A carriage on a grinder's cross slide is locked by drawing this part up against its two guide rods from below. The rods are 12 mm thick and 82 mm apart. An M12 stud midway between them pulls with up to 3.5 kN, and a hand lever turns the nut. Two 6 mm pins stand down from the carriage, 40 mm along the rods and 24 mm across from the stud, on opposite corners. The part must not reach past the carriage's ends, 100 mm apart. Below the rods there are 27 mm to the next floor, and the nut with its shims takes 18 of them. 400 a year, in grinding dust.

This is a short beam: held at the rods, pulled in the middle. The bending moment is 3,500 N x 82 mm / 4 = 72 N m. A plate 100 mm long and 8 mm thick, less its centre hole, carries that at 78 MPa, which S235 takes easily, and 8 mm fits the 9 mm left under the rods.

Across the rods it is 88 mm wide, so each rod bears on it with 3 mm to spare beyond its centre line. The hole for the stud is 13.5 mm. The pins run in 6.3 mm holes: they stop the plate from turning with the nut, and let it sink when the lever is slackened. It is laser-cut flat, tumbled to take off burrs that would score the rods, and blackened.

The model, in CadQuery:

```python
"""Lock plate."""

import cadquery as cq

CLEAR = {4: 4.5, 5: 5.5, 6: 6.6, 8: 9, 10: 11, 12: 13.5}
CROSS_ROD_Y = 41
CARRIAGE_W = 100
LOCK_PLATE_T = 8
LOCK_PIN_HOLE = 6.3
LOCK_PINS = [(-40, -24), (40, 24)]

plate = (
    cq.Workplane("XY")
    .rect(CARRIAGE_W, 2 * CROSS_ROD_Y + 6)
    .extrude(LOCK_PLATE_T)
    .faces(">Z")
    .workplane(origin=(0, 0, LOCK_PLATE_T))
    .hole(CLEAR[12])
    .pushPoints(LOCK_PINS)
    .hole(LOCK_PIN_HOLE)
)

result = plate
```
